Top deck of a four-wheeled indoor robot: it closes the hull, carries goods and bears a shelf rack.

- Datum: hull's middle, on the deck's underside; x right, y back.
- Hull: folded lips from x ±116 to ±135, with M4 nuts at x ±123, y -155, 20 and 195. Two front tabs have M4 nuts at x ±69.8, y -212.
- Rack: four 12 mm posts with M6 threads at x ±110, y -135 and 125, carrying 5 kg in all.
- Service cover, 190 x 86 mm, centred on y -13; M4 screws at x -80, 0 and 80, y -49 and 23. Boards below must be reached through it.
- Emergency stop for a 22.3 mm hole at (-41, 48); cable grommet for a 30 mm hole at (88, 50).
- The tyres' tops are 35 mm below the datum.
- Load: 200 N at (0, -60).
- Room: 490 x 550 mm. Dry; 10 a year.

The goods rest between two hull lips, so the deck is a plate in bending. Suppose only the 100 mm ahead of the service opening carries them: 200 N × 246 mm/4 = 12.3 N·m, and at the nut hole there (100 − 5.4) × 3²/6 = 142 mm³. That gives 87 MPa, which 3 mm 5052-H32 bears with ease.

A laser cuts the outline and all openings in one setting, and there are no folds. The service opening is 160 x 56 mm, so the cover rests on a 15 mm border all round, where six clinch nuts hold its screws.

The posts' 6.6 mm holes are close to the lips, so the rack hardly bends the plate; a 10.5 mm screw head still clears the lip by 0.75 mm. The deck is 374 mm wide in front and 324 behind, with bowed ends 500 mm apart and 6 mm corners. It is powder-coated black.

CAD program (OpenSCAD, mm):

```openscad
// Deck, drawn from the floor up: its underside, the brief's datum, lies at z = 257.

$fn = 96;

BOTH = [-1, 1];

PLATE = 3;
CLEAR_4 = 4.5;
CLEAR_6 = 6.6;
CLINCH_4 = 5.4;
GROMMET_HOLE = 30;
STOP_HOLE = 22.3;
DECK_Z = 257;
BROW = [[52, -234], [98, -214]];
BROW_TAB_HOLE = 13;
DECK_END = 250;
DECK_EDGE = [[187, -137], [187, 20], [162, 42], [162, 215]];
PANEL = [190, 86];
PANEL_Y = -13;
CORNER_R = 6;
ARC_STEPS = 96;

POSTS = [for (i = BOTH, y = [-135, 125]) [i * 110, y]];
DECK_SCREWS = [for (i = BOTH, y = [-155, 20, 195]) [i * 123, y]];
PANEL_SCREWS = [for (x = [-80, 0, 80], j = BOTH) [x, PANEL_Y + j * 36]];
DECK_GROMMET = [88, 50];
ROVER_STOP = [-41, 48];

// Points between the ends of an arc through [-x, y], [0, tip] and [x, y], counter-clockwise
function end_arc(corner, tip) =
    let (
        s = sign(tip),
        h = abs(tip - corner.y),
        r = (corner.x * corner.x + h * h) / (2 * h),
        a = asin(corner.x / r)
    )
    [for (k = [1 : ARC_STEPS - 1])
        let (t = a * (2 * k / ARC_STEPS - 1))
        [-s * r * sin(t), tip - s * r * (1 - cos(t))]];

module holes(d, places) {
    for (p = places) translate(p) circle(d = d);
}

module rounded_rectangle(w, d, r) {
    offset(r = r) square([w - 2 * r, d - 2 * r], center = true);
}

module plan() {
    last = len(DECK_EDGE) - 1;
    // inner corners, then outer corners
    offset(r = -CORNER_R) offset(delta = CORNER_R)
        offset(r = CORNER_R) offset(delta = -CORNER_R)
            polygon(concat(
                DECK_EDGE,
                end_arc(DECK_EDGE[last], DECK_END),
                [for (k = [last : -1 : 0]) [-DECK_EDGE[k].x, DECK_EDGE[k].y]],
                end_arc(DECK_EDGE[0], -DECK_END)
            ));
}

module tab_screws() {
    middle = (BROW[0] + BROW[1]) / 2;
    run = BROW[1] - BROW[0];
    for (i = BOTH)
        translate([i * middle.x, middle.y])
            rotate(atan2(i * run.y, run.x))
                holes(CLEAR_4, [[0, BROW_TAB_HOLE]]);
}

module deck() {
    translate([0, 0, DECK_Z])
        linear_extrude(height = PLATE)
            difference() {
                plan();
                translate([0, PANEL_Y])
                    rounded_rectangle(PANEL.x - 30, PANEL.y - 30, 6);
                holes(CLEAR_4, DECK_SCREWS);
                tab_screws();
                holes(CLINCH_4, PANEL_SCREWS);
                holes(CLEAR_6, POSTS);
                holes(GROMMET_HOLE, [DECK_GROMMET]);
                holes(STOP_HOLE, [ROVER_STOP]);
            }
}

deck();
```
